Treated water leaves the bottom of a softener's resin vessel through a central pipe, which pushes up into the valve on top. The valve is lowered over it blind.

Heights count from the ledge on which the pipe stands:
- Lower socket: ABS, 17.5 mm deep, 26.74 mm bore at the ledge and 27.1 mm at its mouth; the ledge has a 22 mm hole. The joint is permanent.
- Upper O-ring: 26.5 mm bore, 3 mm cord, its middle at 824.3 mm, in a seat of 31.5 mm bore.
- Above the seat the valve's bore is 27.5 mm, narrowing slightly. A side passage opens at 845 mm and must stay clear.
- Flow: 30 l/min, either way.
- Water of 4 to 40 °C, the same pressure inside and out but for the flow's losses.
- 60,000 a year; nobody can see which end goes up.

Stock 3/4 inch ABS pipe, 26.7 mm outside with a 2.9 mm wall, fits both ends and cements into the socket. Its 20.9 mm bore carries 30 l/min at about 1.5 m/s. In the O-ring's seat it leaves a 2.4 mm gap, which squeezes the 3 mm cord by 20%.

The length is 840 mm. The end stands 15.7 mm past the O-ring's middle and 5 mm short of the side passage.

A square sawn end would be larger than the ring's 26.5 mm bore and could cut it as the valve comes down. So the ends are faced and turned to a 20° cone 3 mm long, with a nose of 24.5 mm. The tip is rounded to 0.2 mm. The run into the pipe is rounded to 2 mm, at both ends: the ring has to slide over it, and a sharp corner there could score it. Both ends get the same cone, so the pipe can't be cemented in upside down.

The model, in FreeCAD:

```python
"""Riser."""

import math

import FreeCAD as App
import Part
from FreeCAD import Vector

LEAD_ANGLE, LEAD_TIP_R, LEAD_BLEND_R = 20, 0.2, 2  # ISO 3601-2 lead-in on a pipe that passes through an O-ring
RISER_D, RISER_WALL, RISER_L, RISER_LEAD = 26.7, 2.9, 840, 3  # 3/4 inch schedule 40 pipe


def tan(angle):
    return math.tan(math.radians(angle))


def circles(shape, r):
    """The circular edges of radius r."""
    return [e for e in shape.Edges if isinstance(e.Curve, Part.Circle) and abs(e.Curve.Radius - r) < 1e-5]


def pipe(d, bore, length, lead):
    """A pipe with a rounded lead-in for an O-ring; both ends are alike, so that it fits either way round."""
    nose = d / 2 - lead * tan(LEAD_ANGLE)
    points = [(bore / 2, 0), (nose, 0), (d / 2, lead), (d / 2, length - lead), (nose, length), (bore / 2, length)]
    profile = Part.makePolygon([Vector(x, 0, z) for x, z in points + points[:1]])
    body = Part.Face(profile).revolve(Vector(0, 0, 0), Vector(0, 0, 1), 360)
    body = body.makeFillet(LEAD_TIP_R, circles(body, nose))
    return body.makeFillet(LEAD_BLEND_R, circles(body, d / 2))


riser = pipe(RISER_D, RISER_D - 2 * RISER_WALL, RISER_L, RISER_LEAD)

result = riser
Part.show(result)
```
